This is the fixed body of a quarter-turn lock in a hosed-down cabinet door (IP55), 1,000 a year. Depths count from the door's outer face.

- Door: 2.5 mm steel, hole 22.5 across with upright flats 20.2 apart. A flat rubber ring, 22 × 25 × 1, seals against its face and wants 20% squeeze.
- Key insert, put in from the front: 15.9 across down to depth 11.5, then 10.9. At depth 7 it carries an O-ring 1.5 thick on a 13.6 root, again for 20% squeeze. A wave washer, 15.6 across and 0.5 thick when flat, lies under its shoulder.
- Cam on the insert's end: depth 24 to 27, hub 15.4 across, arm 10 wide.

Your part must stop the cam after 90°, pointing left when locked and up when open, seen from outside. The key may be turned with 3 N m.

Bores, thread and head share one axis, so the housing is turned from bar. Free-machining brass suits that, and chrome protects it from the hose water.

The 25 mm head squeezes the 1 mm ring by 20% when it stands 0.8 mm from the door. With flats that run right up to the head, nothing stops it there, and the lock nut can crush the ring. The flats therefore begin at depth 0. That leaves a round collar under the head, 22 mm across and 0.8 mm high, which fits inside the ring and bears on the sheet beside the hole's flats, up to 0.9 mm wide on each side. Flats 20 mm apart hold the barrel in the door's hole. An M22 × 1.5 thread takes a lock nut behind the sheet; beyond depth 16 the barrel shrinks to 19.6, so that the nut slips over it.

The front bore, 16 mm, leaves the O-ring 1.2 mm, also 20%. Its mouth opens to 17, wider than the ring's free 16.6, and leads it in. A shoulder at depth 12 carries the wave washer, and an 11 mm bore guides the stem.

At the end, part of the wall is milled away and the rest stops the arm both ways. There 3 N m gives 3,000 / 7.3 = 410 N on 2.2 × 3 mm, or 62 MPa, which brass bears.

The part in CadQuery (millimetres):

```python
"""Lock housing. The door's face lies on z = 0 and the barrel points inward; the lug at its end stops the cam both ways."""

import cadquery as cq

SHEET = 2
RIM_Y = 22
LOCK_D = 22
LOCK_FLATS = 20
LOCK_HEAD = 25
LOCK_SEAL_GAP = 0.8
LOCK_THREAD = 16
LOCK_BORES = (16, 11)
LOCK_SEAT = 12
CAM_LEVEL = RIM_Y + SHEET
CAM_NECK = 10
CAM_T = 3
CAM_PLAY = 0.1


def drill(d, z0, z1):
    return cq.Workplane("XY", origin=(0, 0, z0)).circle(d / 2).extrude(z1 - z0)


def turned(profile):
    """Revolves corners (radius, z) about the z axis."""
    return cq.Workplane("XZ").polyline(profile).close().revolve(360, (0, 0, 0), (0, 1, 0))


end, r, (wide, narrow) = CAM_LEVEL + CAM_T, LOCK_D / 2, LOCK_BORES

barrel = turned([(0, 0), (r, 0), (r, LOCK_THREAD - 1.2), (r - 1.2, LOCK_THREAD), (r - 1.2, end), (0, end)])  # M22 x 1.5
flats = (
    cq.Workplane("XY")
    .rect(LOCK_FLATS, 2 * LOCK_D)
    .extrude(end)
)
head = (
    turned([(0, -5), (10.5, -5), (LOCK_HEAD / 2, -3), (LOCK_HEAD / 2, -LOCK_SEAL_GAP), (r, -LOCK_SEAL_GAP), (r, 0), (0, 0)])  # its collar bears on the door
    .edges(cq.selectors.NearestToPointSelector((0, 0, -3)))
    .fillet(2)
)
bore = turned([(0, -5), (wide / 2 + 0.5, -5), (wide / 2, -3.8), (wide / 2, LOCK_SEAT), (0, LOCK_SEAT)])  # with a lead-in for the O-ring

cam_z = CAM_LEVEL - CAM_PLAY
cam_side = LOCK_D + CAM_NECK / 2
cam_space = (
    cq.Workplane("XY", origin=(-CAM_NECK / 2, -CAM_NECK / 2, cam_z))
    .box(cam_side, cam_side, end - cam_z, centered=False)
)

housing = (
    barrel.intersect(flats)
    .union(head)
    .cut(bore)
    .cut(drill(narrow, LOCK_SEAT, CAM_LEVEL))
    .cut(drill(wide, cam_z, end))
    .cut(cam_space)
)

result = housing
```
